A tracked robot's travel gearbox hangs on its axle and would spin round it. A torque arm with a rubber bush stops it, and this part anchors that bush to the hull wall.

Distances run inward from the wall's inner face.
- Wall: aluminium, 12 mm thick, with a plain 20.00 mm through hole. Its outer side sees rain and mud; the hull inside must stay dry (IP65).
- Bush: 15.5 mm bore, from 5 to 29 mm. It slides on from the inside and must grip.
- The bush sits in a closed socket whose floor is at 31 mm. The socket's 38 mm boss starts at 5 mm.
- Load: 240 N m peak on a 100.6 mm arm, so 2.4 kN sideways at 17 mm, in both directions.
- No access from outside once the tracks are on.
- 100 a year.

The pin carries a reversing side load and also plugs a hole in a sealed hull. I turn it in one piece from stainless 304, since its outer end stays in the wet.

The seat is 20.05 mm across and fills the wall's 12 mm. Its 0.05 mm of interference holds the pin and closes the hole without a nut or seal. A 26 mm collar, 3 mm thick, stops against the inner face, so the pin is pressed in from inside to a fixed depth and stays clear of the boss at 5 mm.

The shank is 16 mm, which grips the 15.5 mm rubber bore. It ends at 29 mm, 2 mm short of the socket's floor, with a 1.5 mm chamfer to lead the bush on. The weakest section is the shank at the collar: 2,400 N × 14 mm / 402 mm³ = 84 MPa, well within 304.

The part in CadQuery (millimetres):

```python
"""Torque pin. z runs outward; the wall's inner face lies at z = 113, its outer face at z = 125."""

import cadquery as cq

LEAD_IN = 0.5
HULL_OUT = 125
SIDE_T = 12
HULL_IN = HULL_OUT - SIDE_T
TORQUE_PIN = 16
TORQUE_SEAT = 20
TORQUE_EYE = (84, 108)

c, collar = LEAD_IN, HULL_IN - 3
pin = (
    cq.Workplane("XZ")
    .polyline([
        (0, TORQUE_EYE[0]),
        (TORQUE_PIN / 2 - 1.5, TORQUE_EYE[0]),
        (TORQUE_PIN / 2, TORQUE_EYE[0] + 1.5),
        (TORQUE_PIN / 2, collar),
        (13 - c, collar),
        (13, collar + c),
        (13, HULL_IN),
        (TORQUE_SEAT / 2 + 0.025, HULL_IN),
        (TORQUE_SEAT / 2 + 0.025, HULL_OUT - c),
        (TORQUE_SEAT / 2 + 0.025 - c, HULL_OUT),
        (0, HULL_OUT),
    ])
    .close()
    .revolve(360, (0, 0), (0, 1))
)

result = pin
```
